This panel closes the underside of an outdoor wall box and carries all its cable entries. Datum: the middle of the case's front face, x to the right, y into the case.

It fits between side walls 228.5 apart, against a back wall at y = 79.2 whose inside corners have a 0.8 radius. The side walls' front rim must continue across it: a face 19.5 wide at y = 0, a neck 15 forward, a lip turned 6.5 outward, with 45 degree corners.

Entries:
- eight M12 connectors at x = -90, -55, -20 and 15, in rows at y = 20 and 50
- an M20 gland at x = 56 and an M12 gland at x = 87, both at y = 36

Each has a flat seal outside (17 across for M12, 24 for M20) and a nut inside. Plugs are pushed in by hand. The case is 0.76 sheet steel. Rain and dust, IP65. Yearly need: 4,000.

The panel must weld to thin steel walls and give ten seals a flat face. It is therefore 0.76 mm DC01 like its neighbours, laser-cut with all its holes, folded from the lip inward and coated after welding.

The holes are the thread plus 0.3 mm: nine of 12.3 and one of 20.3. That leaves the seals a land 2.3 mm wide round the M12 holes and 1.8 mm round the M20 hole. No hole comes near a bend, so the seals lie flat.

The front edge repeats the side walls' rim (19.5 face, 15 neck, 6.5 lip), cut at 45 degrees so that the corners close with a short weld. The rear corners are rounded to 0.8 mm to seat in the back wall's bends. The folded rim also stiffens the front edge when plugs are pushed in.

The model, in FreeCAD:

```python
"""Bottom panel. x and y count from the brief's datum, z up from the panel's underside, 125 below it."""

import FreeCAD as App
import Part
from FreeCAD import Vector

WIDTH = 230
DEPTH = 80
SHEET, BEND_R = 0.76, 0.8  # stock gauge for 0.8 sheet
CORNER = SHEET + BEND_R
FRAME, LIP_H, LIP_W = 19.5, 15, 6.5
PV_X = [-90 + 35 * i for i in range(4)]
PLUS_Y, MINUS_Y = 20, 50
PV_THREAD = 12
GLAND_X, GLAND_Y = {20: 56, 12: 87}, 36  # by thread size
PANEL_PLAY = 0.3
RIM = [(SHEET / 2, SHEET / 2), (FRAME - SHEET / 2, SHEET / 2),
       (FRAME - SHEET / 2, SHEET / 2 - LIP_H), (FRAME - LIP_W, SHEET / 2 - LIP_H)]


def bent_strip(corners, thickness, radius):
    """Section of bent sheet, from the corners of its middle line."""
    # square bends, in a plane across X
    directions = [(b - a).normalize() for a, b in zip(corners, corners[1:])]
    normals = [Vector(1, 0, 0).cross(d) for d in directions]
    middle_r = radius + thickness / 2
    sides, starts, ends = [], [], []
    for side in (-thickness / 2, thickness / 2):
        edges = []
        point = corners[0] + normals[0] * side
        starts.append(point)
        for corner, u, v, n in zip(corners[1:], directions, directions[1:], normals):
            centre = corner + (v - u) * middle_r
            r = middle_r - side * n.dot(v)
            bend_start, bend_end = centre - v * r, centre + u * r
            bend_middle = centre + (u - v).normalize() * r
            edges.append(Part.LineSegment(point, bend_start).toShape())
            edges.append(Part.Arc(bend_start, bend_middle, bend_end).toShape())
            point = bend_end
        ends.append(corners[-1] + normals[-1] * side)
        edges.append(Part.LineSegment(point, ends[-1]).toShape())
        sides.append(edges)
    start_edge = Part.LineSegment(*starts).toShape()
    end_edge = Part.LineSegment(*ends).toShape()
    return Part.Face(Part.Wire([*sides[0], end_edge, *reversed(sides[1]), start_edge]))


def outline(*corners):
    return Part.Face(Part.makePolygon([*corners, corners[0]]))


def make_top_panel():
    knee = FRAME - CORNER
    mitre = [(0, 0), (CORNER, 0), (CORNER, CORNER), (knee, knee), (FRAME, knee), (FRAME, FRAME), (0, FRAME)]
    half = WIDTH / 2 - SHEET
    section = bent_strip([Vector(-half, y, -inset) for inset, y in [(SHEET / 2, DEPTH - SHEET)] + RIM],
                         SHEET, BEND_R)
    panel = section.extrude(Vector(2 * half, 0, 0))
    back_corners = [e for e in panel.Edges
                    if e.CenterOfMass.y > DEPTH - SHEET - 0.01 and e.Length < 2 * SHEET]
    panel = panel.makeFillet(BEND_R, back_corners)
    notch = outline(*[Vector(WIDTH / 2 - a, CORNER, -b) for a, b in mitre])
    notch = notch.extrude(Vector(0, -(LIP_H + CORNER), 0))
    return panel.cut([notch, notch.mirror(Vector(0, 0, 0), Vector(1, 0, 0))])


panel = make_top_panel().rotated(Vector(0, 0, 0), Vector(0, 1, 0), 180)
holes = [Part.makeCylinder((PV_THREAD + PANEL_PLAY) / 2, SHEET, Vector(x, y, 0))
         for x in PV_X for y in (PLUS_Y, MINUS_Y)]
for thread, x in GLAND_X.items():  # gland holes M20 and M12, EN 62444
    holes.append(Part.makeCylinder((thread + PANEL_PLAY) / 2, SHEET, Vector(x, GLAND_Y, 0)))

result = panel.cut(holes)
Part.show(result)
```
